We need a carrier for the satellite antenna on top of a crop-spraying drone's mast. The antenna contains the compass, so it must not turn on the mast or be disturbed by magnetic material.

Datum: the mast's axis and its top end.
- Mast: 8.95 mm rod with an M3 cross thread 4 mm below its end. A stainless M3 button-head screw, head 5.7 mm, goes in from one side.
- Antenna: 40 g, flat underside 64 mm across. Double-sided foam tape holds it down. A round pilot, 51.8 mm across and 1 mm high, stands under it.
- A boss, 8.8 mm across and 6.5 mm long, also points down from the underside, 13 mm off the axis and 45° anticlockwise from the screw, seen from above. The lead leaves through it, and its plug needs a 9 mm hole.

It lives in rain, spray and rotor vibration. We make 200 a year.

The compass settles the material: aluminium 6061 is non-magnetic, and anodising protects it outdoors. Nearly every surface is round about the mast, so the dish is turned, hub side first, and then hollowed from above.

The hub is 14 mm across with a 9 mm socket 7.5 mm deep, and 2.5 mm of metal closes it over the mast's end. One 3.2 mm cross hole meets the mast's thread. Its 6.5 mm spot face gives the screw's head a flat seat on the round hub and leaves 1.5 mm of wall under it.

From the hub a shallow cone, a little under 2 mm thick, spreads to a 62 mm rim. The rim is 5 mm wide and carries the antenna's edge. Inside it a recess, 52 mm across and 1.2 mm deep, centres the pilot. The foam tape lies on the rim and lifts the antenna by its own thickness, so it must be 0.5 mm tape: the 1 mm pilot then still enters the recess by 0.5 mm. On 1 mm tape it would not enter at all.

The 9 mm hole does two jobs: it passes the plug, then takes the boss with 0.2 mm of play. Boss and cross screw together fix the compass's heading.

The part in FreeCAD (millimetres):

```python
"""Antenna dish. z = 0 is the hub's lower end, 7.5 mm below the mast's top end; x points to the screw's head, outward along the arm that carries the mast."""

import math
import FreeCAD as App
import Part
from FreeCAD import Vector

ARM_ANGLES = (315, 45, 135, 225)  # front right, rear right, rear left, front left
MAST_D = 9
MAST_SOCKET = 7.5
MAST_KEY_Z = 3.5
MAST_KEY_HOLE = 3.2
DISH_SPOT_D = 6.5
DISH_SPOT_X = 6
DISH_D = 62
DISH_H = 14.5
DISH_HUB_D = 14
DISH_HUB_H = 8
DISH_FLOOR = 10
DISH_RIM = 5
DISH_RECESS = 1.2
DISH_LEAD_R = 13
DISH_LEAD_D = 9


def polar(radius, degrees):
    return radius * math.cos(math.radians(degrees)), radius * math.sin(math.radians(degrees))


DISH_LEAD_AT = polar(DISH_LEAD_R, 90 - ARM_ANGLES[1])  # straight behind the mast, so the compass looks straight ahead

bore, hub, rim = MAST_D / 2, DISH_HUB_D / 2, DISH_D / 2
points = [(bore + 0.3, 0), (hub, 0), (hub, DISH_HUB_H), (rim, DISH_H - 2), (rim, DISH_H), (rim - DISH_RIM, DISH_H), (rim - DISH_RIM, DISH_H - DISH_RECESS),
          (hub, DISH_FLOOR), (0, DISH_FLOOR), (0, MAST_SOCKET), (bore, MAST_SOCKET), (bore, 0.3)]
profile = Part.Face(Part.makePolygon([Vector(x, 0, z) for x, z in [*points, points[0]]]))
dish = profile.revolve(Vector(0, 0, 0), Vector(0, 0, 1), 360)

lead = Part.makeCylinder(DISH_LEAD_D / 2, DISH_H + 2, Vector(*DISH_LEAD_AT, -1))
spot = Part.makeCylinder(DISH_SPOT_D / 2, hub, Vector(DISH_SPOT_X, 0, MAST_KEY_Z), Vector(1, 0, 0))
key_hole = Part.makeCylinder(MAST_KEY_HOLE / 2, DISH_SPOT_X, Vector(0, 0, MAST_KEY_Z), Vector(1, 0, 0))
dish = dish.cut(lead).cut(spot).cut(key_hole)

result = dish.removeSplitter()
Part.show(result)
```
